- Sacrificial stop for a robot's swing axis. If control fails at full speed, it absorbs about 900 J once and is then replaced.
- It sits on a 16 mm rod, between a fixed post and a polyurethane buffer ring of 16 x 30 x 8. Post face to ring: 36 mm.
- A second 16 mm rod runs parallel, 34 mm away centre to centre.
- The ring takes slow overruns; the sleeve must survive those unchanged.
- The force should stay below about 45 kN, to spare the casting behind the post.
- Wet, with disinfectant.
- 200 a year, two per robot.

900 J within a 36 mm space calls for a nearly constant force over most of the length. A thin tube that folds does that, where a solid block would send the force up at once.

I turn it from annealed 316, which folds without cracking and doesn't rust onto the rod. The outside is 30 mm, to match the ring, and the wall is 2 mm. The section is π × 28 × 2 = 176 mm², so at about 215 MPa it yields at 38 kN. Over 25 mm that is 950 J. These are estimates, and a crush test must confirm them.

The thin wall is 33 mm long, so 25 mm of folding fits. The last 3 mm close in to a 16.1 mm bore. That end centres the sleeve on the rod and gives the soft ring a flat face to press on.

The part in FreeCAD (millimetres):

```python
"""Crush sleeve."""

import FreeCAD as App
import Part
from FreeCAD import Vector

STOP_RING = (16, 30, 16)
CRUSH_L = 36
CRUSH_WALL = 2
CRUSH_END = 3
ROD_PLAY = 0.1

edge = 0.3
outer_r = STOP_RING[1] / 2
inner_r = outer_r - CRUSH_WALL
rod_r = (STOP_RING[0] + ROD_PLAY) / 2

# corners (radius, level), with the ends chamfered
profile = [
    (outer_r - edge, 0),
    (outer_r, edge),
    (outer_r, CRUSH_L - edge),
    (outer_r - edge, CRUSH_L),
    (rod_r + edge, CRUSH_L),
    (rod_r, CRUSH_L - edge),
    (rod_r, CRUSH_L - CRUSH_END),
    (inner_r, CRUSH_L - CRUSH_END),
    (inner_r, edge),
    (inner_r + edge, 0),
]

points = [Vector(r, 0, h) for r, h in profile]
face = Part.Face(Part.makePolygon(points + points[:1]))
piece = face.revolve(Vector(0, 0, 0), Vector(0, 0, 1), 360)

result = piece
Part.show(result)
```
